The tray carries two salt-water cells side by side up into a toy's belly, through a slot 28.7 by 4.5 mm. Each cell stacks a 0.8 mm cathode that needs air behind it, wet fabric 11.2 by 14 by 0.5 mm, and 0.5 mm magnesium; their brine must not meet. From the middle of the bottom edge, four sprung contacts press 1 N each on tabs 4.0 and 10.6 mm to either side, near 17 mm up; seen from the cover, the left tab of each cell is the cathode's. A cover 26.4 mm wide and 1.2 mm thick closes it by hand; its lower side lies 0.9 mm below the edge, with a finger tab in the middle that pulls the tray out again. It has a 2 mm peg 1.8 mm below the edge and two 2.1 mm tongues, 7.3 mm to either side, ending 16.5 mm up. It must enter one way round only: the slot's front has notches 3 mm wide and 1.05 mm deep in line with the tongues. A sprung 0.45 mm nose at the right side, seen from the cover, 10.8 mm up, holds it. Make 40,000 a year.

The stack and the slot fix the thickness. A 1.2 mm floor and pockets 1.7 mm deep make 2.9 mm, and 4.1 mm with the cover. The stack is 1.8 mm, so closing the cover squeezes the fabric by 0.1 mm and keeps the layers in touch.

Four slots behind each cathode let air in. An open slot 1.2 mm wide between the pockets breaks the path for brine. At the top edge, ramps lift the contacts onto the tabs.

Two hooks hold the cover's tongues, and two barbs on a springy beam below the edge snap over its lower side. The hooks stand proud of the cover and pass only through the slot's notches, so they are the key as well. A small notch in the side takes the sprung nose.

I mould it in ABS, which brine doesn't harm and which bends enough for the latches. The core reaches through windows to form hooks and barbs, so no slide is needed.

The model, in build123d:

```python
"""Cell tray. Two pockets with air slots under the cathodes, and a seat for each tab. An open slot parts their brine.

The cover's tongues go under two hooks, and two latches on spring beams shut it; a thumb on its tab opens it again."""

import math
from build123d import *

def toward(start, distance, angle):
    return (start[0] + distance * math.cos(math.radians(angle)), start[1] + distance * math.sin(math.radians(angle)))


WALL = 1.2
DRAFT, LEAST_DRAFT = math.tan(math.radians(1)), math.tan(math.radians(0.7))
PLAY = 0.2
LEAD = 0.3  # lead-in chamfer
PEG_D = 2.0
TRAY_LOW = 10.2
TRAY_W = 28.4
TRAY_H = 20.4
CATHODE_T, FABRIC_T, ANODE_T, SQUEEZE = 0.8, 0.5, 0.5, 0.1  # the cover squeezes the fabric
TRAY_T = WALL + CATHODE_T + FABRIC_T + ANODE_T - SQUEEZE
CELL_W = 11.2
CELL_H = 14.0
CELL_PITCH = 14.6
CELL_MID = 8.3
CELL_TOP, DRAIN_W, DRAIN_Y = CELL_MID + CELL_H / 2, 1.2, (0.3, 16.5)
TAB_W, TAB_L, TAB_OFF = 4.0, 3.6, 3.3
HOOK_W, HOOK_Y, HOOK_TOP = 2.3, (15.5, 16.7), 5.15  # the hooks over the cover's tongues are the plate's key too
STEM_HALF, BEAM_Y, LID_LATCH_X, LID_BARB = 2.2, (-2.0, -1.0), (8.2, 10.0), 0.6
LID_PEG = (0, -1.8)
DETENT_Z = 21.0
DETENT_DEEP = 0.45
DETENT_FLANK = 45
CELLS = [side * CELL_PITCH / 2 for side in (-1, 1)]
TABS = [(x + side * TAB_OFF, level) for x in CELLS for side, level in ((-1, WALL + CATHODE_T), (1, TRAY_T))]


def grown(outline, by):
    """A polygon with every side moved outward."""
    corners = [Vector(p) for p in outline]
    sense = math.copysign(1, sum(a.cross(b).Z for a, b in zip(corners, corners[1:] + corners[:1])))
    out = [(b - a).normalized().cross(Vector(0, 0, sense)) for a, b in zip(corners, corners[1:] + corners[:1])]
    return [tuple(p + (a + b) * by / (1 + a.dot(b)))[:2] for p, a, b in zip(corners, out[-1:] + out[:-1], out)]


def rectangle(x0, x1, y0, y1):
    return [(x0, y0), (x1, y0), (x1, y1), (x0, y1)]


def pad(outline, root, tip, mode=Mode.ADD, draft=DRAFT):
    """A prism from level root to level tip, narrowing by its draft."""
    ends = ((outline, root), (grown(outline, -abs(tip - root) * draft), tip))
    add(Solid.make_loft([Wire.make_polygon([(x, y, level) for x, y in points]) for points, level in ends], ruled=True), mode=mode)


def turned(at, profile, mode=Mode.ADD):
    """A round feature about an axis along Z; the profile is (radius, level)."""
    section = Face(Wire.make_polygon([(at[0] + r, at[1], level) for r, level in profile]))
    revolve(section, Axis((*at, 0), (0, 0, 1)), mode=mode)


def socket(at, d, mouth, floor, lead=0.15):
    turned(at, [(0, mouth), (d / 2 + lead, mouth), (d / 2, mouth + math.copysign(lead, floor - mouth)), (d / 2, floor), (0, floor)], Mode.SUBTRACT)


def along_x(section, start, end, mode=Mode.ADD):
    """A prism along X; the section is (y, level)."""
    extrude(Face(Wire.make_polygon([(start, y, level) for y, level in section])), end - start, dir=(1, 0, 0), mode=mode)


def detent_nose(tip, deep):
    """The blunt wedge of the sprung nose; it points to -X, and widens from its tip toward +X."""
    half = 0.15 + deep / math.tan(math.radians(DETENT_FLANK))
    return [toward(toward(tip, u, 0), v, 90) for u, v in ((deep, half), (0, 0.15), (0, -0.15), (deep, -half))]


def hook_windows():
    """Through the tray under each hook."""
    with BuildPart() as windows:
        for x in CELLS:
            pad(rectangle(x - HOOK_W / 2 - 0.15, x + HOOK_W / 2 + 0.15, CELL_TOP - 0.2, HOOK_Y[1]), 0, TRAY_T + WALL, draft=LEAST_DRAFT)
    return windows.part


face, (outer, inner) = TRAY_T + WALL, BEAM_Y
with BuildPart() as tray:
    with BuildSketch() as outline:
        Rectangle(TRAY_W, TRAY_H, align=(Align.CENTER, Align.MIN))
        chamfer(outline.vertices().group_by(Axis.Y)[-1], 1.0)
        with Locations(LID_PEG):
            RectangleRounded(2 * STEM_HALF, 4.6, 0.5)
        with Locations((0, outer)):
            Rectangle(2 * LID_LATCH_X[1], inner - outer, align=(Align.CENTER, Align.MIN))
        Polygon(*detent_nose((TRAY_W / 2 - DETENT_DEEP - 0.05, DETENT_Z - TRAY_LOW), 1), align=None, mode=Mode.SUBTRACT)
    extrude(amount=TRAY_T)
    along_x([(TRAY_H - 0.8, 0), (TRAY_H, 0), (TRAY_H, 0.5)], -TRAY_W, TRAY_W, Mode.SUBTRACT)  # lead-in
    for x in CELLS:
        pad(rectangle(x - CELL_W / 2, x + CELL_W / 2, CELL_TOP - CELL_H, CELL_TOP), TRAY_T, WALL, Mode.SUBTRACT, 0)
        pad(rectangle(x - TAB_OFF - TAB_W / 2 - 0.1, x - TAB_OFF + TAB_W / 2 + 0.1, CELL_TOP, TRAY_H), TRAY_T, WALL + CATHODE_T, Mode.SUBTRACT, 0)
        with BuildSketch(Plane.XY):
            with Locations((x, CELL_MID)), GridLocations(0, 3.2, 1, 4):
                SlotOverall(CELL_W - 3, 1.6)
        extrude(amount=WALL, mode=Mode.SUBTRACT)
    for (x, level), thick in zip(TABS, (CATHODE_T, ANODE_T) * 2):
        left, right = x - TAB_W / 2 - 0.1, x + TAB_W / 2 + 0.1
        pad(rectangle(left, right, CELL_TOP, CELL_TOP + TAB_L + 0.1), level, level - thick, Mode.SUBTRACT, 0)
        along_x([(TRAY_H, level - 0.9), (TRAY_H, level), (TRAY_H - 1.3, level)], left, right, Mode.SUBTRACT)  # ramp that lifts the clip
    hook = [(HOOK_Y[0], TRAY_T), (TRAY_H, TRAY_T), (TRAY_H - 0.05, HOOK_TOP - 0.4), (TRAY_H - 0.7, HOOK_TOP), (HOOK_Y[0] + LEAD, HOOK_TOP), (HOOK_Y[0], HOOK_TOP - LEAD)]
    latch = [(outer, TRAY_T), (inner, TRAY_T), (inner + 0.03, face - 0.05), (inner + LID_BARB, face + 0.35), (inner + LID_BARB, face + 0.5), (inner - 0.2, face + 1.6), (outer + 0.05, face + 1.6)]
    posts = [(hook, x - HOOK_W / 2, x + HOOK_W / 2) for x in CELLS] + [(latch, *sorted(side * u for u in LID_LATCH_X)) for side in (-1, 1)]
    for section, start, end in posts:
        with BuildPart():
            along_x(section, start, end)
            pad(rectangle(start, end, -TRAY_H, 2 * TRAY_H), TRAY_T, face + 2, Mode.INTERSECT)
    add(hook_windows(), mode=Mode.SUBTRACT)
    pad(rectangle(-DRAIN_W / 2, DRAIN_W / 2, *DRAIN_Y), TRAY_T, 0, Mode.SUBTRACT, 0)
    pad(rectangle(-STEM_HALF, STEM_HALF, -5, DRAIN_Y[0]), TRAY_T, TRAY_T - 0.6, Mode.SUBTRACT, 0)  # sets the stem back from the cover, against a film of brine between them
    socket(LID_PEG, PEG_D + PLAY, TRAY_T - 0.6, 0, LEAD)

result = tray.part
```
